- Balances the two suspension arms of a rover: a cross bar that turns about 4° each way on an upright stud.
- Datum: the stud's axis. Its journal is 7.97 mm across, with running faces 10.83 mm apart.
- A flanged plain bush goes between them: 8 mm bore, 10 outside, 10 long, flange 1 mm thick. End float 0.3 mm in all.
- At each end an M4 screw, along the bar's length, holds a rod end's ball 7 mm wide, with its centre 105 mm from the datum.
- Each rod can load its ball with 500 N, both the same way, square to the bar and level.
- Used outdoors; ten a year.

Bending is in the level plane and greatest beside the pivot, so the bar is 16 mm wide at its root and tapers to 9 mm at the ends. About 20 mm out the moment is 500 × 85 = 42,500 N mm on a section 14.6 mm wide, or 125 MPa: under half of 6061-T6's yield.

The ends stop at 101.5 mm, so that the balls bolt straight on to them. Each end is tapped M4, 11 mm deep.

Thickness is a close size. Journal length less bush flange and float leaves 9.525 mm, and any error goes straight into the end float. The bar is therefore milled from 12.7 mm plate and faced on both sides, within 0.05 mm. A 24 mm boss surrounds the reamed 10 mm bore and runs into the arms with 10 mm radii. Black anodising protects it.

CAD program (FreeCAD, mm):

```python
"""Differential bar."""

import FreeCAD as App
import Part
from FreeCAD import Vector

PLATE = 10
BLEND_R = 5
ROCKER_X = 88  # inner face
LEAD_IN = 0.5
BUSH_D = 10
HORN_POST_H = 3.5
BAR_T = 9.525
BAR_BOSS_R = 12
BAR_ROOT_W = 16
BAR_END_W = 9
BAR_THREAD_L = 11
BALL_W = 7
LINK_X = ROCKER_X + PLATE + HORN_POST_H + BALL_W / 2


def seat(d, thickness, lead_in=LEAD_IN):
    """A bore from z = 0 upward, with a lead-in at each end."""
    mouth = d + 2 * lead_in
    bottom = Part.makeCone(mouth / 2, d / 2, lead_in)
    bore = Part.makeCylinder(d / 2, thickness - 2 * lead_in, Vector(0, 0, lead_in))
    top = Part.makeCone(d / 2, mouth / 2, lead_in, Vector(0, 0, thickness - lead_in))
    return bore.multiFuse([bottom, top])


BAR_HALF = LINK_X - BALL_W / 2  # the balls are bolted straight on to its ends


def tapped_hole(d, core, deep, run_out=3):
    """A blind thread going down from z = 0, with some drilled hole under it."""
    thread = Part.makeCylinder(d / 2, deep, Vector(0, 0, -deep))
    drilled = Part.makeCylinder(core / 2, run_out, Vector(0, 0, -deep - run_out))
    tip = Part.makeCone(0, core / 2, 0.3 * core, Vector(0, 0, -deep - run_out - 0.3 * core))
    return thread.multiFuse([drilled, tip])


def upright_edges(shape):
    """The edges that run up the thickness of the bar."""
    return [e for e in shape.Edges if e.BoundBox.ZLength > BAR_T / 2]


outline = Part.makePolygon([
    Vector(-BAR_HALF, -BAR_END_W / 2, 0),
    Vector(0, -BAR_ROOT_W / 2, 0),
    Vector(BAR_HALF, -BAR_END_W / 2, 0),
    Vector(BAR_HALF, BAR_END_W / 2, 0),
    Vector(0, BAR_ROOT_W / 2, 0),
    Vector(-BAR_HALF, BAR_END_W / 2, 0),
    Vector(-BAR_HALF, -BAR_END_W / 2, 0),
])
bar = Part.Face(outline).extrude(Vector(0, 0, BAR_T))
bar = bar.makeFillet(1, [e for e in upright_edges(bar) if abs(e.CenterOfMass.x) > BAR_HALF - 1])

# boss, blended into the sides of the bar
bar = bar.fuse(Part.makeCylinder(BAR_BOSS_R, BAR_T)).removeSplitter()
bar = bar.makeFillet(2 * BLEND_R, [e for e in upright_edges(bar) if abs(e.CenterOfMass.x) < BAR_BOSS_R])

bar = bar.cut(seat(BUSH_D, BAR_T))
for side in (-1, 1):
    hole = tapped_hole(4, 3.3, BAR_THREAD_L)
    hole.Placement = App.Placement(
        Vector(side * BAR_HALF, 0, BAR_T / 2),
        App.Rotation(Vector(0, 1, 0), side * 90),
    )
    bar = bar.cut(hole)

result = bar
Part.show(result)
```
